Design the main shell of a motor starter's enclosure, which hangs on the side of a conveyor. Other parts complete it: two flat end plates, a flat front rim for the lid's gasket, and the lid. All but the lid are welded on, and the whole must reach IP54 in cardboard dust.

Inside goes a mounting plate of 364 × 110 mm, held 6 mm off the back. The deepest device on it, a small circuit breaker, ends 90.5 mm from the inside of the back, at the tip of its toggle. The tallest is 90 mm high and is wired from above and below, with at least 20 mm for bending the wires. The lid's inner face will lie 4 mm in front of the shell's edge. Two hangers are welded to the back. Outside limits are 450 mm long, 170 mm high and 110 mm deep. 300 a year.

Back, top and bottom are one sheet of 1.5 mm DC01, bent twice into a trough 397 mm long, 146 mm high and 98 mm deep. The top therefore has no seam along the back edge, where dust would settle.

A pan folded on all four sides would need less weld, about 390 mm at its corners against 680 mm round two end plates. I accept that, because the ends stay flat blanks that are easy to cut for cables, and the trough needs only two plain bends.

Inside, 143 mm of height leaves 26 mm above and below the tallest switch for its wires. The depth leaves 10 mm between the small breaker's toggle and the lid. The length leaves 16 mm at each end of the mounting plate. The shell has no holes: studs and hangers are welded on, so nothing needs sealing there. It is powder-coated after welding.

The part in build123d (millimetres):

```python
"""Starter box. Back, top and bottom in one; the ends and the rim are welded on all round.

Its z = 0 is the outside of the back; z runs toward the lid, and y points up.
"""

from build123d import *

GUARD_T = 1.5
BOX_L = 400
BOX_H = 146
BOX_DEPTH = 100
LID_T = 2
BOX_WALL_H = BOX_DEPTH - LID_T
BOX_INSIDE_L = BOX_L - 2 * GUARD_T


def folded(points, t, plane):
    """The section of a sheet bent along these points of its middle, with an inside radius of one thickness."""
    with BuildSketch(plane) as sketch:
        with BuildLine():
            middle = FilletPolyline(*points, radius=1.5 * t)
        trace(middle.edges(), line_width=t)
    return sketch.sketch


def trough(span, depth, t):
    """The middle of a sheet with two sides folded up from z = 0."""
    u = (span - t) / 2
    return [(-u, depth), (-u, t / 2), (u, t / 2), (u, depth)]


with BuildPart() as part:
    extrude(folded(trough(BOX_H, BOX_WALL_H, GUARD_T), GUARD_T, Plane.YZ), BOX_INSIDE_L / 2, both=True)

result = part.part
```
